Shoulder joint of a robot arm: this piece sits on the pitch drive and holds the roll drive. 200 a year.

Origin: where the two axes cross; z outward along the pitch axis, y backward along the roll axis.

- Pitch side: hub of 53.96 mm diameter, from z = -50 to -41, 12 mm lead hole. At z = -45.5 it has seven M3 threads, 45° apart, and, toward -y, a 4 mm dowel that ends at radius 30 with a 0.4 mm chamfer.
- Roll drive: flange seated at y = 8, body 53.96 mm, reaching to y = -32. At y = -15 it has M3 threads every 45° and a 4 mm dowel toward +z.
- A flat 5 x 1.5 mm lead comes through the hub and plugs into the drive's front end, 21 mm off its axis, before the drive goes in. Hands must reach that end; a cap with a 29.96 mm spigot and eight M3 screws on a 43 mm circle closes it.
- Outward of the roll axis, the arm sweeps past at 38 mm.

Each drive peaks at 60 N m.

The dowel decides the material. 60 N m at 27 mm radius is 2,220 N, and only 2.6 mm of a 4 mm dowel bears in the thin neck: 214 MPa. 6061 yields near 275 MPa, so I mill the housing from 7075.

It is a barrel for the roll drive with a short neck toward the hub. The barrel's outer radius is 34 mm over a 54 mm bore, so 7 mm of wall remain, and the arm clears it by 4 mm. The neck has a 30 mm radius and a socket 9 mm deep.

The bore ends 3.5 mm beyond the drive, which is enough for a flat lead 1.5 mm thick. A 10 mm hole brings the lead in from the hub, and a groove beside the bore leads it forward. The 4 mm front wall has a 30 mm opening, and threads for the cap. The plugs sit 21 mm off the axis, behind that wall, and can't be reached through the opening: plug the lead in while the drive is still outside, then draw it forward with a finger through the opening as the drive slides in.

The neck side has no room for screws in the barrel, so only four hold the drive; the dowel carries the torque. The front edge is bevelled by 2.5 mm.

The model, in CadQuery:

```python
"""Shoulder housing. z runs outward along the pitch axis, y backward along the roll axis."""

import math
import cadquery as cq

SCREW_CLEAR, SCREW_SUNK = 3.4, 6.72    # M3
LEAD_IN = 0.4    # chamfer at seats and spigots
BODY = 27
SHOULDER = 24
SIDE_AT = 47
OUT_R, OUT_M, OUTS = 21.5, 3, 8
DOWEL, DOWEL_LENGTH = 4, 10
DOWEL_DEPTH = 7    # of a radial dowel in a housing or hub
CAP_R = 15
SHOULDER_FACE = 50
HUB = 9
SLEEVE = 30
BARREL = 34
ROLL_FACE = 32
BARREL_FRONT = -39.5
NECK_ROOT = 36
OPEN_SIDE = (0, 45, 135, 180)    # the screws of a sleeve that is solid on one side
NECK_SIDE = (0, 45, 90, 135, 180, 225, 315)


def countersink(r, depth, above=0.5):
    """For a countersunk screw along x whose head ends at the radius r."""
    clear, sunk = SCREW_CLEAR / 2, SCREW_SUNK / 2
    return (
        cq.Workplane("XY")
        .polyline([
            (r + above, 0), (r + above, sunk + above), (r - (sunk - clear), clear),
            (r - depth, clear), (r - depth, 0),
        ])
        .close()
        .revolve(360, (0, 0, 0), (1, 0, 0))
    )


back = ROLL_FACE - SHOULDER
floor = BARREL_FRONT + 4
barrel_side = ROLL_FACE - SIDE_AT
neck_side = HUB / 2 - SHOULDER_FACE

# barrel, with flanks that run from its round top to the root of the neck
angle = math.atan2(-NECK_ROOT, SLEEVE) + math.acos(BARREL / math.hypot(SLEEVE, NECK_ROOT))
u, v = BARREL * math.cos(angle), BARREL * math.sin(angle)
housing = (
    cq.Workplane("XZ", origin=(0, BARREL_FRONT, 0))
    .moveTo(-SLEEVE, -NECK_ROOT)
    .lineTo(SLEEVE, -NECK_ROOT)
    .lineTo(u, v)
    .threePointArc((0, BARREL), (-u, v))
    .close()
    .extrude(BARREL_FRONT - back)
    .faces("<Y").edges().chamfer(2.5)
)

# neck
housing = housing.union(
    cq.Workplane("XY", origin=(0, 0, -NECK_ROOT)).circle(SLEEVE).extrude(NECK_ROOT - SHOULDER_FACE)
)

# seats with their lead-ins; the barrel's is open at the front
neck_seat = (
    cq.Workplane("XZ")
    .polyline([
        (0, -SHOULDER_FACE), (BODY + LEAD_IN, -SHOULDER_FACE), (BODY, LEAD_IN - SHOULDER_FACE),
        (BODY, HUB - SHOULDER_FACE), (0, HUB - SHOULDER_FACE),
    ])
    .close()
    .revolve(360, (0, 0, 0), (0, 1, 0))
)
barrel_seat = (
    cq.Workplane("XY")
    .polyline([
        (0, back), (BODY + LEAD_IN, back), (BODY, back - LEAD_IN), (BODY, floor),
        (CAP_R, floor), (CAP_R, BARREL_FRONT), (0, BARREL_FRONT),
    ])
    .close()
    .revolve(360, (0, 0, 0), (0, 1, 0))
)
housing = housing.cut(neck_seat).cut(barrel_seat)

# cable way
housing = housing.cut(cq.Workplane("XZ", origin=(0, back, -29.5)).circle(8.5 / 2).extrude(back - floor))
housing = housing.cut(cq.Workplane("XY", origin=(0, 0, HUB - SHOULDER_FACE)).circle(10 / 2).extrude(16))

# screw holes in the front
housing = housing.cut(
    cq.Workplane("XZ", origin=(0, BARREL_FRONT, 0))
    .polarArray(OUT_R, 180 / OUTS, 360, OUTS)
    .circle(OUT_M / 2)
    .extrude(-4)
)

# side screws
barrel_screw = countersink(BARREL, 8)
for a in OPEN_SIDE:
    housing = housing.cut(barrel_screw.rotate((0, 0, 0), (0, 1, 0), -a).translate((0, barrel_side, 0)))
neck_screw = countersink(SLEEVE, 4)
for a in NECK_SIDE:
    housing = housing.cut(neck_screw.rotate((0, 0, 0), (0, 0, 1), a).translate((0, 0, neck_side)))

# radial dowels, reamed through the socket's wall
dowel_end = BODY - DOWEL_DEPTH
housing = housing.cut(
    cq.Workplane("XY", origin=(0, barrel_side, dowel_end)).circle(DOWEL / 2).extrude(DOWEL_LENGTH + 8)
)
housing = housing.cut(
    cq.Workplane("XZ", origin=(0, -dowel_end, neck_side)).circle(DOWEL / 2).extrude(DOWEL_LENGTH + 8)
)

result = housing
```
